Four of these direction keys go into each remote, so we need 400,000 a year. A child's thumb presses them, often off centre.

Two keys share a round pad. Origin: the pad's centre, with z from the remote's underside. The key comes up through an opening in the housing's face, which lies from z 23.8 to 25.5. The opening is a disc of R13.5, cut off at x ±12.5 and at y 2.6. Below the face there is room out to R15.7, or R15.0 where one of the housing's screw bosses stands beside the pad, but the opposite key takes everything beyond y 0.

Under the key, at (0, 7.3), is a switch with a round button of 3.5 mm. Its top is at z 21.6, and it clicks after 0.25 mm at 1.6 N. The key has no other support. It must not fall out when the remote is turned over or shaken, and it must never hold the switch down by itself.

The key only passes a push to the switch, so it is a light cap that rests on the button and is kept in by the housing. It is moulded in blue ABS, with everything along the direction of the press, so the mould needs no slides.

The cap fills the opening with 0.2 mm of play all round and stands 1.6 mm above the face, enough for a thumb to find. Its top edge is chamfered. Below the face a flange reaches 0.9 mm out. That is 0.7 mm more than the gap, so the key cannot come out.

The flange stays 0.45 mm under the face when the key rests on the switch. Without this room, small errors in housing, board and key could add up and press the switch for good.

The cap is hollow, with a top of 1.4 mm. A 2.8 mm stem at (0, 7.3) reaches down to z 21.6. It stands near the middle of the cap, and the opening's edge limits the tilt from an off-centre thumb.

The model, in CadQuery:

```python
"""Pad key."""

import cadquery as cq

WALL = 1.7
DRAFT = 1.5
RIB_DRAFT = 0.7
BOARD_T = 1.2
MOUND_TOP = 25.5
KEY_RISE = 1.6
KEY_R = 13.3
KEY_GAP = 2.8
KEY_STEM_AT = 7.3
SENDER_Z = 15.4
TACT_H = 5
KEY_FLOAT = 0.45  # over each key's flange, so that no stack of tolerances holds a switch down

KEY_FOOT = SENDER_Z + BOARD_T + TACT_H


def pad_key_form(z0, z1, draft=0, inset=0):
    y0, y1 = KEY_GAP + inset, 20
    base = cq.Workplane("XY", origin=(0, 0, z0))
    block = (
        base.center(0, (y0 + y1) / 2)
        .rect(2 * (KEY_R - 1 - inset), y1 - y0)
        .extrude(z1 - z0, taper=draft)
    )
    return (
        cq.Workplane("XY", origin=(0, 0, z0))
        .circle(KEY_R - inset)
        .extrude(z1 - z0, taper=draft)
        .intersect(block)
    )


face = MOUND_TOP
under = face - WALL - KEY_FLOAT
ceiling = face + KEY_RISE - 1.4

# the stem runs a little way into the top of the key
stem = (
    cq.Workplane("XY", origin=(0, KEY_STEM_AT, KEY_FOOT))
    .circle(2.8 / 2)
    .extrude(ceiling + 0.5 - KEY_FOOT, taper=-RIB_DRAFT)
)

cap = (
    pad_key_form(under - 1, under, inset=-0.9)
    .union(pad_key_form(under - 0.5, face + KEY_RISE, DRAFT))
    .faces(">Z")
    .edges()
    .chamfer(0.5)
    .cut(pad_key_form(under - 2, ceiling, DRAFT, 1.2))
    .union(stem)
)

result = cap
```
